We need the body that guides two miniature chains on the right of a wearable pack's back plate. Datum is the sprocket axis, y up, heights from the plate. The chains run at x = ±7.3 mm, centred 6.35 and 9.35 mm high, with links 1.7 mm deep and 2.8 mm wide; sprocket and idler tips are at 7.7 mm radius. The idler, at y = 205.7, rides on a 9 mm wide slide from 22 mm below it to 4 mm above, 1.5 mm off the plate, which moves 2 mm up and 0.5 mm down against a 5.6 x 18 mm spring. A 7.4 mm wide block at x = 12, from 3.1 to 10.9 mm high, travels 170 mm from y = 17.1, and its buffers reach 20 mm each way. Its cord leaves upward, 7 mm high, through a 5.46 mm ferrule. A 1.6 mm housing floor lies under the lowest part, up to y = 26.6; on the sprocket axis its 14 mm bearing boss stands 4.6 mm high, and gears turn from 13.5 mm up. The plate has M3 nuts for the body's screws at (x, y) = (-0.6, 40), (-0.6, 100), (-0.6, 158) and (-8, 216.5). Buffers strike with 230 N, the slide with 460 N. Twenty a year.

The chains and the block rub along this body for their whole travel, so I choose acetal, which slides well and mills cleanly. At 20 a year it is milled in two set-ups, then drilled from its end for cord and ferrule.

The body is 11 mm high, so a 1.5 mm lid still clears the gears by 1 mm. A chain that rides up on the tooth tips needs 7.7 + 0.6 + 0.85 = 9.15 mm of radius. The rooms' side walls stand at 8.7 and 8.9 mm, so it can't jump. Beside the block, the lane's inner wall stands 0.25 mm from the links and keeps them in the block's teeth.

The block's lane is 210 mm long, and its ends meet the buffers. The slide's lower stop has a flat of 6.4 x 3.5 mm under the spring; 460 N on it makes about 20 MPa. Windows and hollows, clear of the four M3 screws, take out weight. The nose is cut 1.6 mm higher to lie on the housing's floor.

CAD program (CadQuery, mm):

```python
"""Right shroud."""

import math
import cadquery as cq

M3_CLEAR = 3.4
WHEEL_BOSS = 1
WHEEL_FACE = 3.6
WHEEL_HUB = 3.6
WHEEL_H = WHEEL_BOSS + WHEEL_FACE + WHEEL_HUB
FLOOR, SILL, DECK_Z, DECK_T, END_PLAY = 1.6, 4.6, 19.8, 3, 0.1
DECK_TOP = DECK_Z + DECK_T
TOP_BEARING = DECK_TOP - SILL
PITCH = 1.905
TEETH = 24
TOOTH_W = 1.1
CHAIN_R = PITCH / 2 / math.sin(math.pi / TEETH)
RUN_LINKS, STRANDS = 108, 3  # links in a straight run; from one strand to the other
IDLER_Y = RUN_LINKS * PITCH
SPROCKET_W = STRANDS + TOOTH_W
CHAIN_Z = TOP_BEARING - END_PLAY - WHEEL_H - SPROCKET_W / 2
STROKE = 170
SHROUD_R = 11.5
SHROUD_OUT = 17.5
SHROUD_H = 11
SHROUD_STEP = 28
SHROUD_END = 220
SHROUD_WAIST = (-10.4, 30, 190)  # its inner side is cut back between the two wheels
SHROUD_HOLLOWS, HOLLOW_X, HOLLOW_DEPTH = [(46, 94), (106, 152), (164, 180)], (-9, 7), 3.2  # in its underside, between the screws
CHAIN_ROOM, SPROCKET_ROOM, LANE_W, LANE_FLOOR, LANE_SHIFT = 8.9, 8.7, 2.7, 4.7, 0.25  # a roller needs 9.15 to climb over a tooth
BLOCK_Y = 9 * PITCH
BLOCK_FLOOR = 3
BLOCK = (7.4, 24, 7.8)
BLOCK_PLAY = 0.2
BUFFER, BUFFER_SEAT = (6, 2, 12), (5.8, 4)  # 52 N/mm: it gives 4.4 mm under 230 N
BLOCK_REACH = BLOCK[1] / 2 + BUFFER[2] - BUFFER_SEAT[1]
CORD_X = 12
CORD_Z = 7
CORD_WAY = 2
FERRULE_SEAT = 5.4
FERRULE_DEPTH = 7
SLIDE_W = 9
SLIDE_FLOOR = 1.5
SLIDE_L = 22
TAKE_UP = 2
RETREAT = 0.5
SPRING_D = 5.6
SPRING_FITTED = 18
SHROUD_SCREWS = [(-0.6, 158), (-0.6, 40), (-0.6, 100), (-8, 216.5)]


def outlined(points, height):
    """A prism on a polygon; a third number rounds that corner."""
    body = cq.Workplane("XY").polyline([p[:2] for p in points]).close().extrude(height)
    for x, y, *radius in points:
        if radius:
            body = body.edges(cq.selectors.NearestToPointSelector((x, y, height / 2))).fillet(radius[0])
    return body


def pocket(floor, centre, width, length, radius, height):
    """A block with rounded upright edges, standing on its floor."""
    return cq.Workplane("XY", origin=(*centre, floor)).rect(width, length).extrude(height).edges("|Z").fillet(radius)


def drilled(d, depth, origin):
    """A hole from the origin towards -y, with the drill's point."""
    profile = [(0, 0), (d / 2, 0), (d / 2, -depth), (0, -depth - 0.3 * d)]
    return cq.Workplane("XY", origin=origin).polyline(profile).close().revolve(360, (0, 0), (0, 1))


SPRING_Y = IDLER_Y - SLIDE_L - SPRING_FITTED
BLOCK_END = BLOCK_Y + STROKE + BLOCK_REACH
SHROUD_POCKETS = {  # floor, centre, width, length, corner radius
    "block's lane": (BLOCK_FLOOR, (CORD_X, BLOCK_Y + STROKE / 2), BLOCK[0] + BLOCK_PLAY, STROKE + 2 * BLOCK_REACH, 1.3),  # its ends meet the block's buffers
    "idler's room": (LANE_FLOOR, (0, IDLER_Y + (TAKE_UP - RETREAT) / 2), 2 * CHAIN_ROOM, 2 * CHAIN_ROOM + TAKE_UP + RETREAT, CHAIN_ROOM - 0.1),
    "spring's seat": (CHAIN_Z - SPRING_D / 2, (0, SPRING_Y + SPRING_FITTED / 2 + 2), SPRING_D + 0.6, SPRING_FITTED + 4, 1.6),
    "slide's lane": (SLIDE_FLOOR, (0, IDLER_Y - SLIDE_L / 2 + 2 + (TAKE_UP - RETREAT) / 2), SLIDE_W + BLOCK_PLAY, SLIDE_L + 4 + TAKE_UP + RETREAT, 1.3),
    **{f"{name} relief": (-0.3, (0, y), 9, length, 3.1) for name, y, length in (("nose's", 23.5, 24), ("lower", 70, 51), ("upper", 129, 49))},
    **{f"{name} run": (LANE_FLOOR, (x, IDLER_Y / 2), LANE_W, IDLER_Y, 1.3) for name, x in (("slack", -CHAIN_R), ("pulling", CHAIN_R + LANE_SHIFT))},  # keeps the chains in the block's teeth
}

waist, low, high = SHROUD_WAIST
shroud = outlined(
    [
        (-SHROUD_R, -SHROUD_R, 11),
        (SHROUD_OUT, -SHROUD_R, 8),
        (SHROUD_OUT, SHROUD_END, 1),
        (-SHROUD_R, SHROUD_END, 3),
        (-SHROUD_R, high + 6),
        (waist, high),
        (waist, low + 6),
        (-SHROUD_R, low),
    ],
    SHROUD_H,
)
shroud = shroud.cut(
    cq.Workplane("XY", origin=(0, SHROUD_STEP - 25, 0)).box(40, 50, FLOOR, centered=(True, True, False))
)  # the nose lies on the housing's floor
shroud = shroud.cut(cq.Workplane("XY").circle(SPROCKET_ROOM).extrude(SHROUD_H))
for start, end in SHROUD_HOLLOWS:
    centre = (sum(HOLLOW_X) / 2, (start + end) / 2)
    shroud = shroud.cut(pocket(0, centre, HOLLOW_X[1] - HOLLOW_X[0], end - start, 3.1, HOLLOW_DEPTH))
for floor, centre, width, length, radius in SHROUD_POCKETS.values():
    shroud = shroud.cut(pocket(floor, centre, width, length, radius, 2 * SHROUD_H))
shroud = shroud.cut(cq.Workplane("XY").pushPoints(SHROUD_SCREWS).circle(M3_CLEAR / 2).extrude(SHROUD_H))

cord_end = (CORD_X, SHROUD_END, CORD_Z)
shroud = shroud.cut(drilled(FERRULE_SEAT, FERRULE_DEPTH, cord_end))
shroud = shroud.cut(cq.Workplane("XZ", origin=cord_end).circle(CORD_WAY / 2).extrude(SHROUD_END - BLOCK_END + 1))

result = shroud
```
